- Connecting rod between the crank of a spinning wheel and the treadle arm below it.
- Distances are downward from the crank pin's centre.
- At the top it holds a plastic bearing bush: seat 15.08 mm in diameter and 14 mm long, with a 19 mm flange at one end.
- At the bottom it holds an 8 mm polyurethane rod, which starts at 445 mm and runs down into the treadle arm. An M3 countersunk bolt, 20 mm long, crosses the rod at 456 mm.
- The arm's top is at 490 mm. At least 20 mm of the rod above it must stay free to bend.
- Worst pull 109 N, at up to 90 strokes a minute.
- To clear the frame, no more than 30 mm wide.
- Yearly need: 2,000.

The load is a straight pull, so a slim beech bar with straight grain is enough. I cut it from planed strip 14 mm thick, the length of the bush's seat, and 23 mm wide.

The bush is pressed into a 15 mm hole. That leaves 4 mm of wood each side, or about 104 mm² with the edges rounded, and 109 N gives about 1 MPa. The bar runs on 24 mm above the pin, so the wood over the hole can't shear out.

The lower end stops at 467 mm, which leaves the rod 23 mm to bend in. A socket 8.2 mm wide and 22 mm deep goes up the end grain, with walls of 2.9 mm at the faces. The bolt crosses at half the socket's depth, 11 mm from the end. Less the countersink, it bears on about 3.9 mm of wood, so the pressure is 109 / (3 × 3.9) = 9 MPa along the grain, which beech takes easily.

The edges are rounded to 3 mm, and the bar is lacquered.

CAD program (CadQuery, mm):

```python
"""Footman."""

import cadquery as cq

EDGE_R = 3
DRY_GAP = 0.2
FOOTMAN_BOLT = (3, 20)
FOOTMAN_W, FOOTMAN_T, FOOTMAN_UP, FOOTMAN_DOWN = 23, 14, 24, 467
BUSH_D = 15
LINK_D, LINK_IN, LINK_BOLT_UP = 8, 22, 11  # polyurethane, 95 Shore A; both ends sit fast in their sockets

# A flat piece about its middle plane, rounded over on both faces.
board = (
    cq.Workplane("XY", origin=(0, -FOOTMAN_DOWN, 0))
    .box(FOOTMAN_W, FOOTMAN_DOWN + FOOTMAN_UP, FOOTMAN_T, centered=(True, False, True))
    .edges("|Z and <Y").fillet(6)
    .edges("|Z and >Y").fillet(4)
    .faces("|Z").edges().fillet(EDGE_R)
)

link_socket = (
    cq.Workplane("XZ", origin=(0, -FOOTMAN_DOWN, 0))
    .circle((LINK_D + DRY_GAP) / 2)
    .extrude(-LINK_IN)
)

result = (
    board
    .faces(">Z").workplane(origin=(0, 0, 0))
    .hole(BUSH_D)
    .faces(">Z").workplane(origin=(0, LINK_BOLT_UP - FOOTMAN_DOWN, 0))
    .cskHole(FOOTMAN_BOLT[0] + 0.1, 2.3 * FOOTMAN_BOLT[0], 90)
    .cut(link_socket)
)
```
